- Carries the gear motor of a robot's door over a window in the frame's top plate, so that motor and gear lift out together.
- Datum: the motor's shaft axis, on the top plate's upper face.
- Top plate: window from x -41 to 21 and y ±21 mm; M4 threads at x -35 and 15, y ±29.
- Motor, standing above: body from x -40 to 18 and y ±20; M4 threads 6 mm deep at x -35 and 13, y ±15.
- A rotating boss, 16 mm across, rises from below to 1 mm above the datum. The motor's own 13 mm collar hangs 1 mm below its face.
- The gear's distance from its mate must be adjustable at assembly by at least 0.5 mm each way.
- Load: 83 N sideways at the gear's teeth, 11.5 mm below the datum.
- 3,000 pieces a year.

The plate has to bridge the window and let the gear's mesh be set. It is a 72 mm square centred on the window, with 5 mm of seat at two sides and 15 mm at the other two, where its screws stand clear of the motor.

The four outer holes are 5.5 mm for M4 screws, so the plate shifts by 0.75 mm each way before they are tightened. The motor's own holes are a normal 4.5 mm.

An 18 mm hole clears the turning boss and the motor's collar. At 3 mm thick the plate keeps the two 1 mm apart, and M4 x 8 screws reach 5 mm into the motor's 6 mm threads.

The tooth force bends it with about 1 N m, which is under 15 MPa across the big hole. Aluminium sheet is enough, laser cut and tumbled to take off the sharp edges.

The model, in build123d:

```python
"""Motor plate. The origin is the middle of its underside; the motor's shaft axis, the brief's datum, stands at x 10, y 0."""

from build123d import *

PLATE_T = 3
CLEAR = {2: 2.4, 3: 3.4, 4: 4.5, 6: 6.6, 10: 10.5}  # clearance holes, ISO 273


def two(x, y):
    return [(-x, y), (x, y)]


def four(x, y):
    return two(x, -y) + two(x, y)


DOOR_Y = -12
MODULE = 1
PINION_TEETH = 36
WHEEL_TEETH = 144
PINION_AT = (0, DOOR_Y + MODULE * (PINION_TEETH + WHEEL_TEETH) / 2)
CLUTCH_BOSS_D = 16
MOTOR_HOLES = [(x, y) for x in (-35, 13) for y in (-15, 15)]
MOTOR_PLATE_AT = (-10, PINION_AT[1])
MOTOR_PLATE_W = 72
MOTOR_PLATE_HOLES = four(25, 29)


def moved(places, at):
    return [(x + at[0], y + at[1]) for x, y in places]


def cut(d, places):
    """Round holes in the sketch at hand; at a thread's own diameter they are tapped."""
    with Locations(*places):
        Circle(d / 2, mode=Mode.SUBTRACT)


with BuildPart() as plate:
    with BuildSketch():
        RectangleRounded(MOTOR_PLATE_W, MOTOR_PLATE_W, 5)
        shaft = (PINION_AT[0] - MOTOR_PLATE_AT[0], 0)
        cut(CLUTCH_BOSS_D + 2, [shaft])
        cut(CLEAR[4], moved(MOTOR_HOLES, shaft))
        cut(CLEAR[4] + 1, MOTOR_PLATE_HOLES)  # wide, to set the mesh
    extrude(amount=PLATE_T)

result = plate.part
```
